Exhaust from a kerosene flame leaves a flue, 58 mm in bore, through a 34.4 mm hole just above the flue's flat upper end, and this part hangs below that hole to stop drops and downdraughts from reaching the flame. It is fixed to the inner face of the flue's end, which is flat from 18 to 27 mm from the axis, and must leave the exhaust at least the hole's own area of 930 mm². The metal sees up to 300 °C and truck shocks of 3 g; 20,000 a year.

Tin would melt at 300 °C, so this is bare 430 stainless, 0.5 mm thick. I blank a disc with three legs in one piece and crank the legs; a separate bracket would add welds in the hottest place.

The disc is 36 mm across and covers the 34.4 mm hole, so a drop that falls straight down lands on it. It stands 12 mm off the flue's end. At the legs, 19.5 mm from the axis, the way round is 2π x 19.5 x 12 = 1,470 mm², less 288 mm² for three legs 8 mm wide. That leaves 1,180 mm², more than the hole. The feet end 26.5 mm out, still on the flat, where they are spot welded.

CAD program (CadQuery, mm):

```python
"""Baffle, drawn upside down: the feet lie on the flue's end at z = 0, and in service the disc hangs below them."""

import cadquery as cq

SHEET = 0.5
OUTLET_R = 18
BAFFLE_H, BAFFLE_LEGS, BAFFLE_LEG_W = 12, 3, 8
LEG_R, FOOT_R = 19.5, 26.5
BEND = SHEET  # inner radius of both bends
BEND_OUT = BEND + SHEET

baffle = cq.Workplane("XY", origin=(0, 0, BAFFLE_H)).circle(OUTLET_R).extrude(SHEET)

# The cut through the sheet: under the disc, down the leg, out along the foot and back
leg = (
    cq.Workplane("XZ")
    .moveTo(0, BAFFLE_H)
    .lineTo(LEG_R - BEND, BAFFLE_H)
    .tangentArcPoint((LEG_R, BAFFLE_H - BEND), relative=False)
    .lineTo(LEG_R, BEND_OUT)
    .tangentArcPoint((LEG_R + BEND_OUT, 0), relative=False)
    .lineTo(FOOT_R, 0)
    .lineTo(FOOT_R, SHEET)
    .lineTo(LEG_R + BEND_OUT, SHEET)
    .tangentArcPoint((LEG_R + SHEET, BEND_OUT), relative=False)
    .lineTo(LEG_R + SHEET, BAFFLE_H - BEND)
    .tangentArcPoint((LEG_R - BEND, BAFFLE_H + SHEET), relative=False)
    .lineTo(0, BAFFLE_H + SHEET)
    .close()
    .extrude(BAFFLE_LEG_W / 2, both=True)
)

for k in range(BAFFLE_LEGS):
    baffle = baffle.union(leg.rotate((0, 0, 0), (0, 0, 1), k * 360 / BAFFLE_LEGS))

result = baffle
```
